A link inside the palm of a prosthetic hand pulls the little finger shut. 150 a year.

Datum: its rear pin. Directions: forward to the fingers, outward to the little finger's side, up to the back of the hand.
- Rear: a steel bar, 1.52 mm thick, lies in a plane that rises 16 degrees toward the fingers. The link grips it on both faces, on a 2 mm pin 6 mm long, square to the bar. The bar swings 18 degrees each way in its plane, and the link rocks on it by up to 9.4 degrees, mostly one way. The pin slides in a slot along the bar: it lies 8.0 mm from the bar's pivot with the hand open, and 5.5 mm with the fist shut.
- Front: a 2 mm pin, 16 mm long, lies 28.0 mm forward, 8.4 mm outward and 2.4 mm up. Toward the thumb's side it runs 10 degrees forward and 7 degrees up.
- That pin carries a tongue 7.6 mm wide, free to turn.
- Both pins are hardened, with a straight knurl at one end, and must stay fast in the link.
- Pull: 210 N at the rated load, which hangs on the shut fist. The bar pulls with 390 N, and the ring finger's link then sits 6.5 mm to the other side of its pivot: 390 x 6.5 / (5.5 + 6.5) = 210 N.

The two pins are skewed and offset, so the link has to twist and step sideways within 28 mm. Powder printing makes that shape directly, here in aluminium, AlSi10Mg: 5 g, against 2 g in PA12 nylon. The link is printed standing on its fork, so that the jaw at its rear opens upward and needs no supports. Those in the fork are cut away, and the pin holes are reamed to 2.03 mm. The pins' plain part slides in by hand, as a press fit in aluminium takes some hundreds of newtons and would bend the jaw. The knurl goes in last and keeps the pins in the link; at the rear, a slotted 0.2 mm shim on each face of the bar holds the jaw open meanwhile.

The front fork is 16.4 mm wide with an 8.0 mm gap, which leaves 0.2 mm beside the tongue and 4.2 mm for each cheek. The body runs back in an S through a waist of 10.5 mm, whose width takes the bending from the sideways step. It ends 5.4 mm wide and 6.6 mm high.

There a jaw grips the steel bar with 0.2 mm on each face. It opens 11 degrees one way and 5 the other to allow the rocking, and has a rounded root. Both pins press too hard for nylon, which bears 21 MPa or so for long. At the rear it is 210 / (2 x 4.1) = 26 MPa. At the front, the slot in the bar gives no hold sideways, so the step of 8.4 mm loads the cheek on the thumb's side most. The pin's two seats lie 12 mm apart, middle to middle, and that cheek takes up to 210 x (1/2 + 8.4 / 12) = 250 N, or 250 / (2 x 4.0) = 31 MPa. Hence the aluminium, which bears well over 100 MPa.

The model, in FreeCAD:

```python
"""Little forked link. Its origin is the rear pin, in the steel bar (the balance bar); x runs rearward, y toward the thumb's side and z up. It bends from the bar's plane into its finger's."""

import math
import FreeCAD as App
import Part
from FreeCAD import Vector

PIN = 2
CLOSE = 0.03  # play of a pin's plain part in a reamed hole; in this aluminium link the knurl alone holds the pin
SIDE = 0.2  # room on each side of a tongue
BAR_AT, BAR_ANGLE, BAR_LENGTH = (-26, -11.6), 16, 41
BALANCE_THICK = 1.52

# the little finger
knuckle = Vector(-86.7, -31, 12)
splay, pitch, roll = -9.5, 7.5, 7
fork_angle = 49  # of the line from the knuckle to the fork pin, under the first segment's line
link_y = -22.6
waist = 10.5  # of the forked link

FORK_TONGUE = 7.6
FORK_WIDTH = 16.4
FORK_R = 4.2
LINK_END = (5.4, 6.6)
JAW_REACH, JAW_FLARE, JAW_ROUND = 4.6, (11, 5), 1.2  # a link rocks further one way on its balance bar than the other
CROSS_LINK = 12


def polar(centre, radius, angle):
    return (centre[0] + radius * math.cos(math.radians(angle)), centre[1] + radius * math.sin(math.radians(angle)))


def turned(point, centre, angle):
    x, z = point[0] - centre[0], point[1] - centre[1]
    return polar(centre, math.hypot(x, z), math.degrees(math.atan2(z, x)) + angle)


def ease(t):
    t = min(max(t, 0), 1)
    return t * t * (3 - 2 * t)


def at_y(point, y=0):
    return Vector(point[0], y, point[1])


def prism(corners, half):
    """A solid with its corners in XZ, reaching half to each side in Y."""
    points = [at_y(c, -half) for c in corners]
    return Part.Face(Part.makePolygon(points + points[:1])).extrude(Vector(0, 2 * half, 0))


def along(values, run, s):
    """The value at distance s, where run holds the distance of each value."""
    i = min(sum(r <= s for r in run) - 1, len(run) - 2)
    return values[i] + (values[i + 1] - values[i]) * ((s - run[i]) / (run[i + 1] - run[i]))


def section(row, full, count, warp, seam):
    """A full-cornered oval across X, as one closed curve."""
    x, y0, y1, z0, z1, mid = row
    fine = []
    for k in range(721):
        c, s = math.cos(math.radians(seam + k / 2)), math.sin(math.radians(seam + k / 2))
        high = z1 - mid if s > 0 else mid - z0
        r = (abs(c) ** full + abs(s) ** full) ** (-1 / full)
        fine.append(Vector(x, (y0 + y1) / 2 + (y1 - y0) / 2 * r * c, mid + high * r * s))
    run = [0]
    for a, b in zip(fine, fine[1:]):
        run.append(run[-1] + (b - a).Length)
    points = [warp(along(fine, run, run[-1] * k / count)) for k in range(count)]
    spline = Part.BSplineCurve()
    spline.interpolate(Points=points, PeriodicFlag=True, Parameters=[float(k) for k in range(count + 1)])
    return Part.Wire([spline.toShape()])


def curve(rows, steps):
    """The row at any distance along rows, on curves that never overshoot them."""
    rates = [[(v - u) / h for u, v in zip(a, b)] for a, b, h in zip(rows, rows[1:], steps)]
    slopes = [rates[0], *([2 * p * q / (p + q) if p * q > 0 else 0 for p, q in zip(a, b)] for a, b in zip(rates, rates[1:])), rates[-1]]

    def row(s):
        k = 0
        while k < len(steps) - 1 and s > steps[k]:
            s, k = s - steps[k], k + 1
        t, h = s / steps[k], steps[k]
        return [(1 + 2 * t) * (1 - t) ** 2 * a + t * (1 - t) ** 2 * h * p + t * t * (3 - 2 * t) * b + t * t * (t - 1) * h * q
                for a, b, p, q in zip(rows[k], rows[k + 1], slopes[k], slopes[k + 1])]
    return row


def body(rows, full, start, end, warp, count, sections, seam):
    """A smooth solid along X through rows (x, y0, y1, z0, z1); start and end = (depth, closing in y, closing in z) round that end off."""
    rows = [(*r, (r[3] + r[4]) / 2) for r in rows]
    first, last = rows[0][0], rows[-1][0]
    row = curve(rows, [b[0] - a[0] for a, b in zip(rows, rows[1:])])

    def closed(x):
        _, y0, y1, z0, z1, mid = row(x - first)
        for how, inside in ((start, x - first), (end, last - x)):
            if inside < how[0]:
                shut = 1 - math.sqrt(1 - (1 - inside / how[0]) ** 2)
                dy = (y1 - y0) / 2 * shut * how[1]
                y0, y1, z0, z1 = y0 + dy, y1 - dy, z0 + (mid - z0) * shut * how[2], z1 - (z1 - mid) * shut * how[2]
        return (x, y0, y1, z0, z1, mid)

    a, b = first + 0.006 * start[0], last - 0.006 * end[0]
    fine = [closed(a + (b - a) * (1 - math.cos(math.pi * k / 300)) / 2) for k in range(301)]
    run = [0]
    for p, q in zip(fine, fine[1:]):
        run.append(run[-1] + math.hypot(q[0] - p[0], 1.5 * max(abs(v - u) for u, v in zip(p[1:5], q[1:5]))))
    xs = [p[0] for p in fine]
    stations = [along(xs, run, run[-1] * k / (sections - 1)) for k in range(sections)]
    wires = [section(closed(x), full, count, warp, seam) for x in stations]
    return Part.makeLoft(wires, True, False, False, 8)


BALANCE_AT = polar(BAR_AT, BAR_LENGTH, 180 - BAR_ANGLE)

# The finger's frame: origin in the knuckle, X along the first segment, Y along the pins.
finger_turn = (App.Rotation(Vector(0, 0, 1), 180 - splay)
               * App.Rotation(Vector(0, 1, 0), pitch)
               * App.Rotation(Vector(1, 0, 0), -roll))
finger_place = App.Placement(knuckle - at_y(BALANCE_AT, link_y), finger_turn)

# The fork pin's frame, seen from the link's other end.
fork_pin = polar((0, 0), CROSS_LINK, -fork_angle)
fork = finger_place * App.Placement(at_y(fork_pin), App.Rotation())
length = -fork.Base.x

(width, high), half = LINK_END, FORK_WIDTH / 2
neck = width / 2 + (waist - width) / 7
rows = [
    (-FORK_R, -half, half, -FORK_R, FORK_R),
    (5, -half, half, -FORK_R, 3.1),
    (length / 2, -waist / 2, waist / 2, -4.3, 2.3),
    (length - 6, -neck, neck, -4.3, 3.5),
    (length, -width / 2, width / 2, -high / 2, high / 2),
    (length + width / 2, -width / 2, width / 2, -high / 2, high / 2),
]


def bent(p):
    share = ease((p.x - 1) / (length - 4))
    x, z = turned((p.x - length, p.z), (0, 0), -BAR_ANGLE * ease((p.x - length + 15) / 13))
    return fork.multVec(Vector(-p.x, -p.y, p.z)) * (1 - share) + Vector(x, p.y, z) * share


link = body(rows, 3.2, start=(FORK_R, 0.18, 1), end=(width / 2, 1, 0.15), warp=bent, count=28, sections=30, seam=90)

# fork slot and its pin hole
slot = prism([(8, 8), (-10, 8), (-4.2, 0), (-4.2, -8), (8, -8)], FORK_TONGUE / 2 + SIDE)
link = link.cut(slot.transformed(fork.toMatrix()))
hole = Part.makeCylinder((PIN + CLOSE) / 2, 24, Vector(0, -12, 0), Vector(0, 1, 0))
link = link.cut(hole.transformed(fork.toMatrix()))

# the jaw widens both ways, so that the link can rock on the balance bar
bar = App.Placement(Vector(0, 0, 0), App.Rotation(Vector(0, 1, 0), BAR_ANGLE))
throat = BALANCE_THICK / 2 + SIDE
wide, narrow = (throat + JAW_REACH * math.tan(math.radians(flare)) for flare in JAW_FLARE)
jaw = prism([(-JAW_REACH, wide), (0, throat), (JAW_REACH, narrow), (JAW_REACH, -wide), (0, -throat), (-JAW_REACH, -narrow)], 8)
inner = [e for e in jaw.Edges if e.CenterOfMass.x < -JAW_REACH + 0.01 and e.Length > 15]
jaw = jaw.makeFillet(JAW_ROUND, inner)
link = link.cut(jaw.transformed(bar.toMatrix()))

# rear pin hole
hole = Part.makeCylinder((PIN + CLOSE) / 2, 12, Vector(0, 0, -6))
link = link.cut(hole.transformed(bar.toMatrix()))

result = link
Part.show(result)
```
